The carrying handle of a pool robot spans the body and swings over it; it also houses the floats that hold it upright in water. Datum: its swing axis at the middle plane; y across, z up when upright, in mm.

- Lift: 200 N upward at the middle of the bar, with the robot full of water.
- Each foot hangs on a steel pin, 8 across with a flat. Its ball, at y ±173.5, takes 100 N. The pin's shoulder meets the foot at y ±194, and an M4 screw with a 12 mm washer holds it from outside at y ±203.5.
- Body between the arms: 375 wide at the feet and up to 390 elsewhere, its top 67 above the axis when the handle is upright. On it, at y 55, the cable's rubber sleeve stands up to 117 above the axis.
- Two floats, each 104 long and about 95 × 58 in section, centred at y ±142, go in from the sides.
- A cap closes each side, held by a tab 9 wide at the foot and a countersunk 3.5 screw from inside the arm at z 130.
- Room for a gloved hand. Sun, chlorine; 25,000 a year.

A hollow ASA moulding meets sun, weight and float space together. The mould opens fore and aft, and a long slide from each side cores out arm, shoulder and half the grip. The countersinks for the caps' screws face the middle, where neither can form them, so they are cut after moulding. Walls are 1.8 mm at the edges and 2.5 mm round the opening.

The arms stand 199.5 mm from the middle at the feet, which clears a body 390 mm wide; the pins' bosses reach in to 194 mm, 6.5 mm from the body there. The underside of the bar is 202 mm above the axis, which leaves 135 mm over the body for a hand, and 85 mm over the cable's sleeve. The grip is 33 mm high at the middle, with shallow treads on top.

The feet are the critical place. The ball sits about 27 mm inboard of the arm's web, so 100 N bend it with 2.7 N m. A box of 1.8 mm ribs surrounds the pin's screw; two of them run on up the web, and cross ribs tie them to the arm's edges. The pin's hole has a flat, so the pin can't turn.

The part in build123d (millimetres):

```python
"""Handle."""

import functools
import math
from build123d import *

WALL = 2.5
DRAFT = 0.6
CORNER_R = 1.2
HANDLE_SIDE = [(13.5, -13, 13.5), (23, 70, 500), (23, 180, 400), (16, 248.5, 45), (-69, 267.5, 5), (-82, 246, 25), (-81, 229, 5), (-33, 194, 50), (-19, 100, 500), (-14.5, -13, 13.5)]
HANDLE_FLANK = [(-30, 210), (0, 214), (55, 224), (120, 224), (190, 219), (240, 211), (285, 200)]
HANDLE_WINDOW = [(199.5, -40), (199.5, 15, 60), (204, 60, 200), (198, 187, 34), (100, 200, 800), (0, 202)]   # (half width, z)
HANDLE_WALL, FLANK_R = 1.8, 330
WINDOW_FLARE = [(-95, 2.5), (0, 0), (8, 0.4), (15, 1.8), (21, 5), (27, 11)]     # (x, by how much the window is wider there)
GRIP_NOTCH = [(27, 217, 76), (20, 228, 70), (11, 233.5, 66.6), (0, 235, 66), (-11, 231, 66.6), (-20, 220, 67.2), (-25, 203, 67.6), (-27, 185, 68), (-95, 180, 76)]     # (x, floor, half width)
GRIP_STEPS = [(0, 235.9), (4.5, 235.2), (8, 234.5), (10.8, 233.7), (13, 231)]     # four treads along the grip: (x, z) where each begins, and the foot of the last
FOOT_BOSS_Y = 194
FOOT_SEAT_Y = 203.5
PIN_D = 8
FOOT_RIB_AT, FOOT_RIB_T, FOOT_RIB_Y, FOOT_RIB_PEAK, FOOT_RIB_END = 7.5, 1.8, 209.3, (30, 215), (100, 204)     # they lead the pin's 2.7 N m into the arm's flanges; (z, y)
CAP_SCREW_Z, CAP_SCREW_Y, CAP_BOSS_Y, CAP_SINK, CAP_TAB_W = 130, 201.2, 205, 7, 9
CLEAR = {2.9: 3.2, 3.5: 3.9, 4.2: 4.6}


def rounded(corners):
    """A closed wire through corners (u, v) or (u, v, radius)."""
    points, runs = [Vector(*c[:2]) for c in corners], []
    for k, (corner, p) in enumerate(zip(corners, points)):
        back, on = (points[k - 1] - p).normalized(), (points[(k + 1) % len(points)] - p).normalized()
        if len(corner) < 3 or corner[2] <= 0:
            runs.append((p, None, p))
            continue
        half = math.radians(back.get_angle(on)) / 2
        reach = corner[2] / math.tan(half)
        runs.append((p + back * reach, p + (back + on).normalized() * corner[2] * (1 / math.sin(half) - 1), p + on * reach))
    edges = []
    for (a, mid, b), (following, _, _) in zip(runs, runs[1:] + runs[:1]):
        edges += [Edge.make_three_point_arc(a, mid, b)] if mid is not None else []
        edges += [Edge.make_line(b, following)]
    return Wire(edges)


def outline(corners):
    """The face inside rounded(corners), looking up."""
    turn = sum(a[0] * b[1] - a[1] * b[0] for a, b in zip(corners, corners[1:] + corners[:1]))
    return Face(rounded(corners if turn > 0 else corners[::-1]))


def grown(corners, by):
    """The corners of the same outline, larger all round by this much."""
    way = math.copysign(1, sum(a[0] * b[1] - a[1] * b[0] for a, b in zip(corners, corners[1:] + corners[:1])))
    points, out = [Vector(*c[:2]) for c in corners], []
    for k, (corner, p) in enumerate(zip(corners, points)):
        a, b = (p - points[k - 1]).normalized(), (points[(k + 1) % len(points)] - p).normalized()
        m, n = Vector(a.Y, -a.X) * way, Vector(b.Y, -b.X) * way
        q = p + (m + n) * (by / (1 + m.dot(n)))
        out.append((q.X, q.Y, *([max(corner[2] + by * math.copysign(1, a.cross(b).Z * way), 0.5)] if len(corner) > 2 else [])))
    return out


def both_sides(half):
    """A symmetric outline from the corners of its half at u >= 0."""
    return half + [(-c[0], *c[1:]) for c in half[::-1] if c[0]]


def oblong(half, z0, z1, radius):
    return outline([(-half, z0, radius), (half, z0, radius), (half, z1, radius), (-half, z1, radius)])


def side(y):
    """The sketch plane (x, z) at this distance right of the middle; it faces outward."""
    return Plane.XZ.offset(y)


def across(x):
    """The sketch plane (y, z) at x."""
    return Plane.YZ.offset(x)


def slab(x0, x1, y0, y1, z0, z1):
    return Solid.make_box(abs(x1 - x0), abs(y1 - y0), abs(z1 - z0), Plane((min(x0, x1), min(y0, y1), min(z0, z1))))


def prism(face, plane, depth, draft=0.0):
    """A face laid on a plane and drawn out by depth (backward, if negative); it narrows by the draft."""
    face = plane * face.faces()[0]
    way = plane.z_dir * depth
    face = face if face.normal_at().dot(way) > 0 else -face
    return Solid.extrude_taper(face, way, draft) if draft else Solid.extrude(face, way)


def post(at, way, d, length, draft=0.0):
    """A round boss, pin or core pin of diameter d at its root."""
    plane = Plane(at, z_dir=way)
    return Solid.make_cone(d / 2, d / 2 - length * math.tan(math.radians(draft)), length, plane) if draft else Solid.make_cylinder(d / 2, length, plane)


def rib(corners, y0, y1, root):
    """A plate with this side outline, between y0 and y1 at the height root; it thins from there by the draft."""
    tip = max((c[1] for c in corners), key=lambda z: abs(z - root))
    tip, (y0, y1) = tip + math.copysign(1, tip - root), sorted((y0, y1))
    lean, back = (tip - root) * math.copysign(math.tan(math.radians(DRAFT)), tip - root), 2 * root - tip
    return prism(outline(corners), side(-y0 + 2), y0 - y1 - 4) & prism(outline([(y0 - lean, back), (y1 + lean, back), (y1 - lean, tip), (y0 + lean, tip)]), across(-300), 600)


def inside_corners(part, where):
    """The sharp inside edges of a part, if their middles pass this test."""
    normals, corners = {}, []
    for face in part.faces():
        for edge in face.edges():
            if where(edge @ 0.5):
                normal = face.normal_at(edge @ 0.5)
                if normals.setdefault(edge, normal).cross(normal).dot(edge % 0.5) > 0.5:
                    corners.append(edge)
    return ShapeList(corners)


X, Y, Z = Vector(1, 0, 0), Vector(0, 1, 0), Vector(0, 0, 1)


@functools.cache
def flank(depth):
    """All that lies inside the right cap's bulged face, this far under it."""
    wires = []
    for x in (-110, -70, -30, 10, 50):
        line = [Vector(x, depth + x * x / (2 * FLANK_R) - y, z) for z, y in HANDLE_FLANK]
        corners = [line[-1], Vector(x, 20, line[-1].Z), Vector(x, 20, line[0].Z), line[0]]
        wires.append(Wire([Edge.make_spline(line, parameters=[z for z, y in HANDLE_FLANK]), *(Edge.make_line(p, q) for p, q in zip(corners, corners[1:]))]))
    return Solid.make_loft(wires)


def handle_window(by=0.0):
    """The opening under the bar, with rounded front edges; larger by a wall, it bounds the hollow."""
    corners = both_sides(HANDLE_WINDOW[:-1] + [HANDLE_WINDOW[-1] + (() if by else (2000,))])
    sections = [across(x) * rounded(grown(corners, flare + by * (1 + flare / 12 * (x > 0)))) for x, flare in WINDOW_FLARE]
    return Solid.make_loft(sections[:2], True).fuse(Solid.make_loft(sections[1:]))


def grip_notch(by=0.0):
    """The dip between the shoulders; its floor is the top and back of the grip."""
    sections = []
    for k, (x, floor, half) in enumerate(GRIP_NOTCH):
        a, b = GRIP_NOTCH[max(k - 1, 0)], GRIP_NOTCH[min(k + 1, len(GRIP_NOTCH) - 2)]
        inward = Vector(a[1] - b[1], b[0] - a[0]).normalized() * by if k < len(GRIP_NOTCH) - 1 else Vector(0, -by)
        foot = half + by + (floor - 235) * 0.2 * (x < 0)
        dip = [(0, floor + inward.Y - 0.8 - 0.07 * (235 - floor) * (x < 0))] * bool(by)     # draft for the slides
        sections.append(across(x + inward.X) * rounded(both_sides(dip + [(foot, floor + inward.Y, 9 + by), (foot + (295 - floor) * 0.3, 295)])))
    return Solid.make_loft(sections[:4]).fuse(Solid.make_loft(sections[3:-1]), Solid.make_loft(sections[-2:], True))


def handle_hollow(share=1.0):
    """What the right slide cores out: arm, shoulder and half the grip, inside this share of the walls."""
    with BuildPart() as hollow:
        add(Solid.make_loft([side(share) * rounded(grown(HANDLE_SIDE, -HANDLE_WALL * share - 2)), side(250) * rounded(grown(HANDLE_SIDE, -HANDLE_WALL * share + 0.3))], True))
        add([handle_window(WALL * share), grip_notch(WALL * share)], mode=Mode.SUBTRACT)
    return hollow.part


def handle_holes():
    """Through the right arm: the pin's, with a flat, and that of the cap's screw."""
    return [axle((0, 0), 1) * flat_shaft(PIN_D, FOOT_BOSS_Y - 1, FOOT_BOSS_Y + 13), post((0, 2 - CAP_SCREW_Y, CAP_SCREW_Z), -Y, CLEAR[3.5], 9)]


def foot_ribs():
    """A box round the pin's screw in the right arm: its sides run on up the web, and cross ribs tie them to both flanges."""
    a, t, root, (peak, high) = FOOT_RIB_AT, FOOT_RIB_T / 2, HANDLE_WINDOW[0][0] + 1.5, FOOT_RIB_PEAK
    upright = [(a + t, root), (a + t, FOOT_RIB_Y), (0, FOOT_RIB_Y), (-peak, high), (-FOOT_RIB_END[0], FOOT_RIB_END[1]), (-FOOT_RIB_END[0], root + 2.5), (-60, root + 3.5), (-20, root + 0.3)]
    cross = [(-a, a + t, root, FOOT_RIB_Y - 0.2), (a, 14.5, root, FOOT_RIB_Y), (peak, 16.5, root + 1.5, high - 0.5)]
    with BuildPart() as ribs:
        add([rib(upright, s * a - t, s * a + t, root).rotate(Axis.X, 90).rotate(Axis.Y, 90) for s in (1, -1)])
        add([rib([(-half, y0), (half + 1, y0), (half + 1, y1), (-half, y1)], z - t, z + t, y0).rotate(Axis.X, 90) for z, half, y0, y1 in cross])
        add(slab(-a, a, -root, -FOOT_SEAT_Y, -a, a))
        add(prism(outline(grown(HANDLE_SIDE, -1)), side(root - 1), 20), mode=Mode.INTERSECT)
    return ribs.part


def grip_treads():
    """Terraces along the grip, which turn up into the right shoulder and die away there."""
    treads = []
    for k, ((x0, z), (x1, _)) in enumerate(zip(GRIP_STEPS, GRIP_STEPS[1:])):
        half, high = GRIP_NOTCH[3][2] - 2.5 + 0.7 * k, 11 - k
        end = half + 0.6 * high
        section = outline([(0, z), (-half, z, 9), (-end, z + high), (-end - 2, z + high), (-end - 2, z - 3), (0, z - 3)])
        treads.append(Solid.extrude(across(x1) * section, Vector(x0 - x1 - 5 * (k == 0) - 0.5, 0, 0.1)))
    return treads[0].fuse(*treads[1:]) & prism(outline(grown(HANDLE_SIDE, -3)), side(0), 100)


def cap_tab(by=0.0):
    """The tab at the foot of the right cap; larger, its notch in the arm's rim."""
    foot = HANDLE_SIDE[0][1]
    return prism(oblong(CAP_TAB_W / 2 + by, foot + 0.5 - 5 * by, foot + 5, 0), side(FOOT_RIB_Y + 0.3 - by), 10, 0 if by else DRAFT)


@functools.cache
def make_handle(countersunk=True):
    with BuildPart() as handle:
        with BuildSketch(side(0)):      # the shoulders are level for straight slides
            add(outline(HANDLE_SIDE))
        extrude(amount=235)
        add(flank(1), mode=Mode.INTERSECT)
        add(handle_window(), mode=Mode.SUBTRACT)
        add(grip_notch(), mode=Mode.SUBTRACT)
        fillet([edge for edge in handle.edges(Select.NEW) if edge.center().Y < -1 and edge.center().Z > HANDLE_WINDOW[-1][1] + 1.5], 4)
        add(grip_treads())
        add(handle_hollow(), mode=Mode.SUBTRACT)
        fillet(inside_corners(handle.part, lambda p: p.X < -HANDLE_SIDE[0][0] and p.Z < HANDLE_WINDOW[-1][1] + 3 and p.Y < -GRIP_NOTCH[-1][2]), CORNER_R)      # along the back of arm and bar
        add([post((0, -FOOT_BOSS_Y, 0), -Y, 15, 7), foot_ribs(), post((0, -CAP_BOSS_Y, CAP_SCREW_Z), Y, 8, 3, -5)])
        add([*handle_holes(), cap_tab(0.3)], mode=Mode.SUBTRACT)
        if countersunk:     # cut after moulding
            add(post((0, 1 - CAP_SCREW_Y, CAP_SCREW_Z), -Y, CAP_SINK + 2, 3, 45), mode=Mode.SUBTRACT)
        mirror(about=Plane.XZ)
    return handle.part


def flat_shaft(d, z0, z1):
    """A round of diameter d with a flat 1 deep on x."""
    return post((0, 0, z0), Z, d, z1 - z0) - slab(d / 2 - 1, d, -d, d, z0 - 1, z1 + 1)


def axle(at, way, y=0.0, turn=0.0):
    """On the cross axis through at = (x, z), y from the middle, with z pointing out of the right (1) or left (-1) side."""
    return Location(Plane((at[0], -way * y, at[1]), x_dir=X, z_dir=-way * Y)) * Location((0, 0, 0), (0, 0, way * turn))


result = make_handle()
```
